- Rear half of the cover on a robot's left upper arm. A separate front half meets it in the plane through the arm's axis.
- Datum: the elbow's axis where the arm's axis crosses it; z up the arm, x outwards, y back.
- Inside: a round flange of 76 mm from z 112 to 123, which can carry the cover.
- Elbow: a bracket eye of 86 mm about the x axis. A cable leaves the arm there on the inner side, at z 44.
- Above: the shoulder's cover ends at z 196, round, 95 mm across. The arm turns against it.
- Inside, from z 162 up: the shoulder's sleeve, round, 88 mm across. It stays still while the arm and its cover turn round it.
- Room: 55 mm round the arm's axis, because the arm hangs beside the torso.
- Light knocks. The arm moves at up to 150° a second.
- 50 a year.

The cover has to start as a half circle at the shoulder and end round an elbow that is wider outwards than inwards. I loft it from 97 mm round at z 193 to a squarer section near the elbow, drawn in on the inner side. That leaves 3 mm to the shoulder's cover.

Round the shoulder's sleeve the gap is 2 mm at the joint and 1.75 mm at its closest. A print that is 0.3 mm out and 0.2 mm of play in the screw holes leave 1.25 mm for the shell to give under a light knock. At 95 mm across, flush with the shoulder's cover, only 0.25 mm would be left; a light knock closes that, and the cover then rubs as the arm turns. At 97 mm it stands 1 mm proud of the shoulder's cover all round, still inside the 55 mm of room. I ask the front half's designer for the same 48.5 mm each way at z 145 and 193, so that the halves meet flush and both clear the sleeve.

A shape like this prints well in PA12, with a 2.5 mm wall and paint. It saves mass on a moving arm.

A 95 mm round cut about the elbow's axis clears the bracket's eye by 4.5 mm, and the cable leaves through the same opening. The edge towards the front half is set back for a joint of 0.5 mm.

Two bosses reach in to the flange at z 117.5, 30° behind the joint on either side. Each has a pocket that leaves 3 mm under an M3 screw's head, so the heads lie below the surface.

The part in CadQuery (millimetres):

```python
"""Left rear arm cover."""

import math
import cadquery as cq

CLEARANCE = {3: 3.4}  # ISO 273, medium
COUNTERBORE = {3: 6}

SEAM = 112
UPPER_ARM = 308
COVER_T = 2.5
SEAM_GAP = 0.5
FLANGE_T = 11
TUBE_END = 112
TUBE_FLANGE = 76
ELBOW_R = 43
# z, x0, x1, y, n
ARM_ROWS = [
    (10, -10, 44, 41, 3),
    (45, -20, 44, 41, 3),
    (75, -32, 44.5, 42, 2.8),
    (104, -41.5, 45.5, 44.5, 2.6),
    (145, -48.5, 48.5, 48.5, 2),
    (UPPER_ARM - SEAM - 3, -48.5, 48.5, 48.5, 2),
]  # the last two clear the shoulder's sleeve, 88 across


def section(z, x0, x1, y, n, mid):
    """The half outline across Z at z: x0 to x1 wide at y = mid, and up to y. n: 2 an ellipse, 3 full."""
    x, half, high = (x0 + x1) / 2, (x1 - x0) / 2, y - mid
    turns = [k * math.pi / 400 for k in range(401)]
    rise = [abs(math.sin(t)) ** (2 / n) if 0 < k < 400 else 0 for k, t in enumerate(turns)]
    fine = [
        cq.Vector(x + half * math.copysign(abs(math.cos(t)) ** (2 / n), math.cos(t)), mid + high * r, z)
        for t, r in zip(turns, rise)
    ]
    run = [0.0]
    for a, b in zip(fine, fine[1:]):
        run.append(run[-1] + (b - a).Length)
    points = [fine[0]]
    for k in range(1, 12):
        s = run[-1] * k / 12
        i = sum(r <= s for r in run) - 1
        points.append(fine[i] + (fine[i + 1] - fine[i]) * ((s - run[i]) / (run[i + 1] - run[i])))
    points.append(fine[-1])
    ways = [cq.Vector(0, way * run[-1] / 12, 0) for way in (1, -1)]
    curve = cq.Edge.makeSpline(points, tangents=ways, parameters=list(range(13)), scale=False)
    return cq.Wire.assembleEdges([curve, cq.Edge.makeLine(cq.Vector(x0, mid, z), cq.Vector(x1, mid, z))])


def even(rows):
    """Rows at even steps, on curves that pass through the given ones and never overshoot them: a loft through uneven sections bulges."""
    steps = [math.hypot(b[0] - a[0], max(abs(v - u) for u, v in zip(a[1:4], b[1:4]))) for a, b in zip(rows, rows[1:])]
    rates = [[(v - u) / h for u, v in zip(a, b)] for a, b, h in zip(rows, rows[1:], steps)]
    slopes = [
        rates[0],
        *([2 * p * q / (p + q) if p * q > 0 else 0 for p, q in zip(a, b)] for a, b in zip(rates, rates[1:])),
        rates[-1],
    ]
    out, count = [], min(max(round(sum(steps) / 15), 20), 40)
    for i in range(count):
        s, k = i * sum(steps) / (count - 1), 0
        while k < len(steps) - 1 and s > steps[k]:
            s, k = s - steps[k], k + 1
        t, h = s / steps[k], steps[k]
        out.append(tuple(
            (1 + 2 * t) * (1 - t) ** 2 * a + t * (1 - t) ** 2 * h * p + t * t * (3 - 2 * t) * b + t * t * (t - 1) * h * q
            for a, b, p, q in zip(rows[k], rows[k + 1], slopes[k], slopes[k + 1])
        ))
    return out


def lofted(rows, wall=0.0, past=1.0):
    """A smooth half solid up Z through the rows, on the side of +y.
    With wall: the room inside, which runs past the open ends and the flat side."""
    if wall:
        inner = []
        for k, r in enumerate(rows):
            a, b = rows[max(k - 1, 0)], rows[min(k + 1, len(rows) - 1)]
            x0, x1, y = (
                r[i] + way * wall * math.hypot(1, (b[i] - a[i]) / (b[0] - a[0]))
                for i, way in ((1, 1), (2, -1), (3, -1))
            )
            inner.append((r[0], x0, x1, y, r[4]))
        inner[0] = (inner[0][0] - past, *inner[0][1:])
        inner[-1] = (inner[-1][0] + past, *inner[-1][1:])
        rows = inner
    mid = -1 if wall else 0
    return cq.Workplane(obj=cq.Solid.makeLoft([section(*r, mid) for r in even(rows)]))


def screw_pockets(cover, angles, skin, grip=3, d=3):
    """Bosses from a cover's wall in to the tube's flange, each with a pocket for a screw's head."""
    for angle in angles:
        a = math.radians(angle)
        plane = cq.Plane(
            origin=(TUBE_FLANGE / 2 * math.cos(a), TUBE_FLANGE / 2 * math.sin(a), TUBE_END + FLANGE_T / 2),
            xDir=(0, 0, 1),
            normal=(math.cos(a), math.sin(a), 0),
        )
        boss = cq.Workplane(plane).circle(d + 2.2).extrude(40).intersect(skin)
        hole = cq.Workplane(plane).circle(CLEARANCE[d] / 2).extrude(45)
        pocket = cq.Workplane(plane).workplane(offset=grip).circle(COUNTERBORE[d] / 2).extrude(45 - grip)
        cover = cover.union(boss).cut(hole).cut(pocket)
    return cover


def arm_cover():
    """The rear half on the side of +y, about the elbow."""
    seam = (
        cq.Workplane("XY")
        .box(160, 5 + SEAM_GAP / 2, UPPER_ARM, centered=(True, False, False))
        .translate((0, -5, 0))
    )
    elbow = cq.Workplane("YZ").circle((2 * ELBOW_R + 9) / 2).extrude(70, both=True)
    cover = lofted(ARM_ROWS).cut(lofted(ARM_ROWS, COVER_T)).cut(seam).cut(elbow)
    return screw_pockets(cover, (30, 150), lofted(ARM_ROWS, 1))


result = arm_cover()
```
